Two of these hold up the cable drum of a boat's probe winch, one at each end; the yearly need is twenty. With the drum's axis as datum, the base plate lies 129 mm below. An 18 mm shaft passes through. A bearing housing, 68 x 80 mm, bolts to the outer face with four M4 screws on 52 x 62 mm. M5 screws come up from below the base at 33 mm to each side, and a steel bracket takes an M6 screw 28 mm above the base. Between the housing and the turning drum there is at least 24 mm. The belt pulls the bearing sideways with 300 N. It stands in rain and spray, and the owners would like to be able to remake it themselves.

The 300 N at 129 mm height gives 39 N·m at the foot. That asks for a broad, thick foot rather than a strong material, and the owners want to remake it. Marine plywood, 20 mm thick, routed and painted, does both and leaves at least 4 mm to the drum.

The foot is 96 mm wide. Tilting about one edge, the far screw is 81 mm away and pulls 39 / 0.081 = 480 N. A screw in the plywood's edge would split the plies. So each M5 runs up a 5.5 mm hole into a steel cross dowel, in a 10.2 mm bore 25 mm above the foot. The bore stops 4 mm short of the far face.

The top ends 46 mm above the axis, just over the housing. The shaft hole is 24 mm, 3 mm clear all round, because the housing locates the bearing. The holes for the housing are 4.5 mm, for the bracket 6.5 mm.

The part in FreeCAD (millimetres):

```python
"""Upright. Marine plywood. Lies flat: y is up, and the drum's axis is at the origin."""

import FreeCAD as App
import Part
from FreeCAD import Vector

UP = Vector(0, 0, 1)
PORT = Vector(0, -1, 0)


def corners(dx, dy):
    return [(i * dx / 2, j * dy / 2) for i in (-1, 1) for j in (-1, 1)]


RAIL_TOP = 695
DECK_T = 3
DECK_Z = RAIL_TOP + DECK_T
WINCH_T = 3
DRUM_Z = 830
UPRIGHT_W = 96
UPRIGHT_H = 175
UPRIGHT_T = 20
UPRIGHT_FOOT = DECK_Z + WINCH_T
ANGLE_BOLT = 28
DOWEL, DOWEL_X, DOWEL_LIFT = (10, 12), (-33, 33), 25  # cross dowels in the uprights' feet
HOUSING_BOLTS = (52, 62)


def rods(places, d, length, way=UP):
    """Cylinders that start at each place and run that way."""
    return [Part.makeCylinder(d / 2, length, Vector(*place), way) for place in places]


foot = UPRIGHT_FOOT - DRUM_Z

DOWEL_SEATS, DOWEL_DEPTH = [(x, foot + DOWEL_LIFT, 0) for x in DOWEL_X], (UPRIGHT_T + DOWEL[1]) / 2
FOOT_HOLES, FOOT_HOLE_L = [(x, foot, UPRIGHT_T / 2) for x in DOWEL_X], DOWEL_LIFT + 12

holes = [(0, 0, 24), (0, foot + ANGLE_BOLT, 6.5)] + [(x, y, 4.5) for x, y in corners(*HOUSING_BOLTS)]
upright = Part.makeBox(UPRIGHT_W, UPRIGHT_H, UPRIGHT_T, Vector(-UPRIGHT_W / 2, foot, 0))
cuts = []
for x, y, d in holes:
    cuts += rods([(x, y, 0)], d, UPRIGHT_T)
cuts += rods(DOWEL_SEATS, DOWEL[0] + 0.2, DOWEL_DEPTH)
cuts += rods(FOOT_HOLES, 5.5, FOOT_HOLE_L, -PORT)
for rod in cuts:
    upright = upright.cut(rod)

result = upright.removeSplitter()
Part.show(result)
```
